- Joins a cart's deck to the open top of a hollow leg. Four legs to a cart, 40 pieces a year.
- The leg is aluminium box tube, 36 x 21 mm inside with 1 mm inner corners and 2 mm walls. Its end is flush with the deck's underside.
- Datum: that end, and the inner face of the leg's outer 40 mm wide wall.
- One M6 screw enters through that wall, 20 mm below the end, on its centreline.
- Two M5 screws come down through the deck, 10 mm from the datum face and 10 mm either side of the centreline.
- Once the deck is on, nobody can reach inside the leg.
- The deck's weight rests on the leg itself. The joint sees about 50 N of lift when the handle is pulled.
- Outdoors, wet.

Nuts can't be held inside a closed leg, so the threads must already be there when the deck goes on. A solid block does that with the least work: 35 x 20 mm flat bar in 6061-T6, sawn 40 mm long. It is the same metal family as the leg, so damp does no harm between them.

The block has 0.5 mm of play at each narrow side and 1 mm across. The M6 screw draws it against the outer wall, which puts the two M5 threads, on the block's centreline, at the required 10 mm. The M6 thread runs through the full 20 mm, halfway down. The M5 threads are 14 mm deep; 50 N is nothing to them.

Long edges rounded to 1.5 mm clear the tube's 1 mm inner corners, and a 1 mm chamfer round the lower end leads it in.

The part in CadQuery (millimetres):

```python
"""Leg plug. The origin is the middle of its upper end, flush with the leg's end; z is up, and the face at x = 10 bears on the leg's outer wall."""

import cadquery as cq

PLUG_W, PLUG_T, PLUG_H, PLUG_CORNER, PLUG_PITCH, PLUG_TAP = 35, 20, 40, 1.5, 20, 14
PLUG_LEAD_IN = 1
LEG_SCREW_DROP = 20

p = (
    cq.Workplane("XY")
    .rect(PLUG_T, PLUG_W)
    .extrude(-PLUG_H)
    .edges("|Z")
    .fillet(PLUG_CORNER)
    .faces("<Z")
    .edges()
    .chamfer(PLUG_LEAD_IN)
    .faces(">Z")
    .workplane(origin=(0, 0, 0))
    .pushPoints([(0, -PLUG_PITCH / 2), (0, PLUG_PITCH / 2)])
    .hole(5, PLUG_TAP)  # M5
)
leg_screw = (
    cq.Workplane("YZ", origin=(0, 0, -LEG_SCREW_DROP))
    .circle(3)
    .extrude(PLUG_T / 2, both=True)  # M6
)

result = p.cut(leg_screw)
```
